Three trays of a serving robot glow along their edges, and each needs a light cover on its left side, 6,000 a year. The tray's edge is a superellipse of 486 x 416 mm, exponent 3.2, and the lit stretch runs from (227, -122) to (147, 194), measured from its centre with y to the rear. Above the gap, from height 10 mm, hangs the tray skin's skirt, up to 2.9 mm thick, and behind it there is room up to 13.5 with a 1.25 mm corner radius, as far as a step in the skin that slopes from 9.5 mm inside the outline at height 13.5 to 10.8 mm at height 11; below lies a 3 mm cover whose edge is 2.8 mm inside the outline, or on the top tray a shell rim at height 0. An LED strip of 1.5 W shines outward from 13.5 mm inside at the side and 18 mm at the corner; it ends 150 mm behind the centre. Plates and hands knock against this edge, and no fastener may show.

Knocks from plates speak for polycarbonate, in a diffusing grade that blurs the single LEDs. The visible wall is 9.75 mm high, which leaves 0.25 mm under the skirt. It is about 2.5 mm thick up to height 3.1; above that it is one solid with the rib behind it, 4.6 mm thick and up to 5.3 mm round the corner. The grade must let enough light through at that thickness, and the piece needs long packing and cooling against sink marks.

The LED strip is too short for this cover: the last 60 mm at the rear have no LED behind them and stay dim. I ask the strip's designer to run it on by about 55 mm round the tray's corner, which takes it from 1.5 to about 1.8 W. The cover clears the longer strip, and needs no change for it.

To hold it without screws or glue, I add a rib inside. It starts at height 3.1, just above the lower cover, and rises to 12.25 behind the skirt. The skirt stops the piece from moving out, and the cover or shell below stops it from dropping. It is laid in before the tray is closed, and is trapped from then on. The rib ends below the corner radius, so it doesn't ride up on it.

Against a knock inward, the lower cover's edge catches the wall's foot after 0.2 to 0.4 mm. The top tray has no such edge: there a plain rib would have over 5 mm of free room behind it, and a hand could press the long, slender piece in under the skirt. So the rib has six lugs about 60 mm apart, 10 mm wide and flush with its top, which reach to 9.9 mm inside the outline and bear on the skin's step after about 0.3 mm. A knock low on the wall also tips it and bends the lugs, so they grow from 1.2 mm thick at the end to 2.3 mm at the root; the wall's foot can still give way by about 1 mm. They lie higher than the visible wall and the LED strip, out of the light's way. The rib's inner face leans from 4.9 mm inside the outline at its top to 4.7 mm at height 3.1, so that the tool's lower half forms it together with the lugs' undersides and still draws straight down.

The ends are 0.15 mm short of the opening and lean slightly, as does the outer face, by 0.25 mm over its height, so the piece leaves a tool that opens vertically. It is fed at its edge, a third of the way from the front end.

CAD program (CadQuery, mm):

```python
"""Left diffuser."""

import math
import cadquery as cq

WALL = 2.5  # of the tray skin
SEAM = 0.5
CORNER_R = WALL / 2
TRAY_HALF = (243, 208)
TRAY_FULLNESS = 3.2
TRAY_T = 16
SKIN_T = 3
LIGHT_H = 10
LIGHT_WINDOW = ((250, -133), (270, 0), (250, 225), (153, 225), (138, 150), (190, 80), (190, -104))  # the stretch of the edge that is lit, in plan
LUG_REACH, LUG_W, LUG_T, LUG_ROOT = 9.9, 10, 1.2, 2.4  # how far inside the outline they end, their width, and their thickness at the end and at the root
LUGS = (-5, -2, 1, 4, 7, 10)  # in even steps of 20 along the edge, from the middle of the tray's side to the rear


def eased(rows, places, at):
    """The row at a place, on curves that pass through the given rows and never overshoot them."""
    k = min(max(sum(place <= at for place in places) - 1, 0), len(rows) - 2)
    rate = lambda i: [(b - a) / (places[i + 1] - places[i]) for a, b in zip(rows[i], rows[i + 1])]
    slope = lambda i: [2 * p * q / (p + q) if p * q > 0 else 0 for p, q in zip(rate(max(i - 1, 0)), rate(min(i, len(rows) - 2)))]
    h = places[k + 1] - places[k]
    t = (at - places[k]) / h
    return [a + (b - a) * t * t * (3 - 2 * t) + h * t * (1 - t) * (p * (1 - t) - q * t) for a, b, p, q in zip(rows[k], rows[k + 1], slope(k), slope(k + 1))]


def even(rows, count):
    """So many rows at even steps: a loft through uneven sections bulges."""
    places = [0]
    for a, b in zip(rows, rows[1:]):
        places.append(places[-1] + math.dist(a, b))
    return [eased(rows, places, places[-1] * k / (count - 1)) for k in range(count)]


def arch(half, reach, fullness, count=12):
    """Points at even steps along half a superellipse from (half, 0) over (0, reach) to (-half, 0)."""
    fine = []
    for k in range(201):
        across, out = math.cos(k * math.pi / 400) * (k < 200), math.sin(k * math.pi / 400)
        ray = (across**fullness + out**fullness) ** (-1 / fullness)
        fine.append((half * across * ray, reach * out * ray))
    quarter = even(fine, count + 1)
    return [*map(tuple, quarter), *((-x, y) for x, y in quarter[-2::-1])]


def spline(points, ends):
    return cq.Edge.makeSpline([cq.Vector(*p) for p in points], ends, parameters=list(range(len(points))), scale=False)


def tray_outline(inset, z):
    """The two halves of a superellipse at height z, drawn in by inset."""
    points = arch(TRAY_HALF[0] - inset, TRAY_HALF[1] - inset, TRAY_FULLNESS)
    step = math.dist(*points[:2])
    return [spline([(s * x, s * y, z) for x, y in points], [cq.Vector(0, s * step, 0), cq.Vector(0, -s * step, 0)]) for s in (1, -1)]


def light_window(side, top, shrink=0.0):
    outline = cq.Wire.makePolygon([cq.Vector(side * x, y, 0) for x, y in LIGHT_WINDOW], close=True)
    return cq.Solid.makeLoft([outline.offset2D(-shrink - 0.03 * (z + 2), "intersection")[0].moved(cq.Location(cq.Vector(0, 0, z))) for z in (-1, top)], True)


def lug(side, top, k):
    """It bears on the step in the tray's skin when the cover is knocked inward. The tool's lower half forms it, so it narrows downward. It stands 0.5 above the top, to be cut off flush."""
    rim = arch(TRAY_HALF[0] - LUG_REACH, TRAY_HALF[1] - LUG_REACH, TRAY_FULLNESS, 18)
    spot = lambda n: cq.Vector(side * rim[abs(n)][0], math.copysign(rim[abs(n)][1], n), 0)
    along = (spot(k + 1) - spot(k - 1)).normalized()
    out = along.cross(cq.Vector(0, 0, side))
    level = lambda z, end, half: cq.Wire.makePolygon([spot(k) + cq.Vector(0, 0, z) + along * a + out * b for a, b in ((-half, end), (half, end), (half, 6.3), (-half, 6.3))], close=True)
    return cq.Solid.makeLoft([level(top - LUG_ROOT, 5.3, LUG_W / 2 - 0.1), level(top - LUG_T, 0.05, LUG_W / 2 - 0.05), level(top + 0.5, 0, LUG_W / 2)], True)


side = 1

top, rib = LIGHT_H - SEAM / 2, TRAY_T - WALL - CORNER_R
section = [(2.5, 0), (0, 0), (0.25, top), (2.9, top), (3.04, rib + 1), (4.92, rib + 1), (4.7, SKIN_T + 0.1), (2.6, SKIN_T + 0.1), (2.5, 0)]  # the rib is 1 too high, and is cut off with its lugs
rings = [tray_outline(*point) for point in section]
faces = [cq.Face.makeRuledSurface(p, q) for a, b in zip(rings, rings[1:]) for p, q in zip(a, b)]

diffuser = cq.Workplane(obj=cq.Solid.makeSolid(cq.Shell.makeShell(faces)))
for k in LUGS:
    diffuser = diffuser.union(cq.Workplane(obj=lug(side, rib, k)))
diffuser = diffuser.intersect(cq.Workplane(obj=light_window(side, rib, 0.15)))

result = diffuser
```
